This plate joins a steered drive wheel to its sprung guides in a 5 t carrier, 120 a year. Datum: the steering axis and the plate's underside. A slewing ring bolts on below: face diameter 318, twelve M10 on 295 starting at 15°, and two 8 mm dowels on 295 at ±90° whose spacing scatters by 0.25 mm. Cables pass its 195 mm bore. Pinions 66 across must lift out at x ±195, y 0. Brackets 320 long are welded on at x ±265, reaching 5.6 mm above the underside; their springs push at x ±335. Also fitted are M10-screwed stop pins at (±155.6, −190.6), M12 switches at (±177.8, −170) and a cable clamp with M6 screws at (93, 180) and (167, 180). The wheel carries 8.5 kN and pulls up to 5.1 kN in any direction, 346 mm below the plate's middle.

The worst section outside the ring runs through a pinion opening and a switch hole, at x 178. The springs give 3.55 kN x 157 mm = 0.56 kN m there, and a sideways pull adds about 5.1 x 346 / 2 = 0.9 kN m. Over 334 x 19.05 mm that is about 71 MPa, comfortable for S355.

The blank is laser-cut, 530 x 410 mm. Its corners are cut back 45 mm, so that its straight sides match the 320 mm brackets. It has a 200 mm bore for the cables and two 72 mm openings, which leave 3 mm round each pinion.

Welding the brackets warps the plate, so the ring's seat, 324 mm across, is milled 1.5 mm deep afterwards. The dowels get one reamed 8 mm hole and one slot 8 x 9 mm pointing at it. That allows ±0.5 mm of spacing error and still locates the ring. The clamp's holes are tapped M6; the rest are clearance holes.

The model, in build123d:

```python
"""Floating plate."""

from functools import cache
from math import asin, cos, radians, sin
from build123d import *

SIDES = (1, -1)


def bolt_circle(d, count, start=0):
    return [(d / 2 * cos(radians(a)), d / 2 * sin(radians(a))) for a in (start + 360 * k / count for k in range(count))]


PLATE_19 = 19.05
CLEAR = {3: 3.4, 4: 4.5, 5: 5.5, 6: 6.6, 8: 9, 10: 11, 12: 13.5, 16: 17.5}  # ISO 273 medium
DOWEL, DOWEL_SLOT = 8, 9  # ISO 2338; the length of the slot that takes the second of a pair
LEAD_IN = 0.5
STEER_LIMIT = 122
STEER_STOP = 126
HORN_W = 100
MODULE = 3
RING_TEETH = 110
PINION_TEETH = 20
PINION_Y = MODULE * (RING_TEETH + PINION_TEETH) / 2
OUTER_SCREWS, OUTER_DOWELS = bolt_circle(295, 12, 15), bolt_circle(295, 2, 90)
PIN_R = 246
PIN_D = 25.4
SENSOR_D = 12
RING_SEAT, RING_SKIM = 324, 1.5  # the slewing ring's seat, milled after welding
FLOAT_W, FLOAT_L, FLOAT_BORE, PINION_WAY = 530, 410, 200, 72
BRACKET_L = 320
CLAMP_AT = (130, 180)
CLAMP_SCREWS = (-37, 37)
Z = Vector(0, 0, 1)
ON_BASE = (Align.CENTER, Align.CENTER, Align.MIN)


def toward(point, way):
    """A place at the point with its z axis along the way: a screw put there has its head on that side."""
    return Location(Plane(origin=point, z_dir=way))


def turned(*profile, axis=Axis.Z):
    """A body of revolution from its half section: (radius, height) about z, or (length, radius) about x."""
    with BuildPart() as body:
        with BuildSketch(Plane.XZ):
            Polygon(*profile, align=None)
        revolve(axis=axis)
    return body.part


@cache
def led_in(d, depth):
    """A reamed or bored hole with its lead-in and the drill's point, going down from z = 0."""
    return turned((0, 0), (d / 2 + LEAD_IN, 0), (d / 2, -LEAD_IN), (d / 2, -depth), (0, -depth - 0.3 * d))


def dowel_holes(spots, z, way, depth):
    """For two dowels that enter from that side: a reamed hole, and a slot that points at it and so takes up any error in their distance."""
    hole, slot = (Vector(*spot, z) for spot in spots)
    mouth = Plane(origin=slot, x_dir=hole - slot, z_dir=-way)
    with BuildPart() as holes:
        with BuildSketch(mouth):
            SlotOverall(DOWEL_SLOT + 2 * LEAD_IN, DOWEL + 2 * LEAD_IN)
        extrude(amount=LEAD_IN, taper=45)
        with BuildSketch(mouth):
            SlotOverall(DOWEL_SLOT, DOWEL)
        extrude(amount=depth)
        with Locations(toward(hole, way)):
            add(led_in(DOWEL, depth))
    return holes.part


def pin_place(angle, d):
    """Where a pin of that size touches the flank of the horn when the wheel is steered so far. The horn is an arm, HORN_W wide, that turns with the wheel and points to +y at 0 degrees."""
    a = radians(angle) + asin((HORN_W + d) / 2 / PIN_R)
    return [(s * round(PIN_R * sin(a), 1), round(PIN_R * cos(a), 1)) for s in SIDES]


STOP_PINS, SENSORS = pin_place(STEER_STOP, PIN_D), pin_place(STEER_LIMIT, 0)
CLAMP_FIXINGS = [(CLAMP_AT[0] + x, CLAMP_AT[1]) for x in CLAMP_SCREWS]


@cache
def make_floating_plate():
    with BuildPart() as plate:
        with BuildSketch() as outline:
            Rectangle(FLOAT_W, FLOAT_L)
            chamfer(outline.vertices(), (FLOAT_L - BRACKET_L) / 2)
            Circle(FLOAT_BORE / 2, mode=Mode.SUBTRACT)
            with Locations(*[(s * PINION_Y, 0) for s in SIDES]):  # steered to 90 degrees, the pinions lift out here
                Circle(PINION_WAY / 2, mode=Mode.SUBTRACT)
        extrude(amount=PLATE_19)
        Cylinder(RING_SEAT / 2, RING_SKIM, align=ON_BASE, mode=Mode.SUBTRACT)
        for spots, d in ((OUTER_SCREWS + STOP_PINS, CLEAR[10]), (SENSORS, SENSOR_D + 0.5), (CLAMP_FIXINGS, 6)):
            with Locations(*spots):
                Hole(d / 2)
        add(dowel_holes(OUTER_DOWELS, RING_SKIM, -Z, PLATE_19), mode=Mode.SUBTRACT)
    return plate.part


result = make_floating_plate()
```
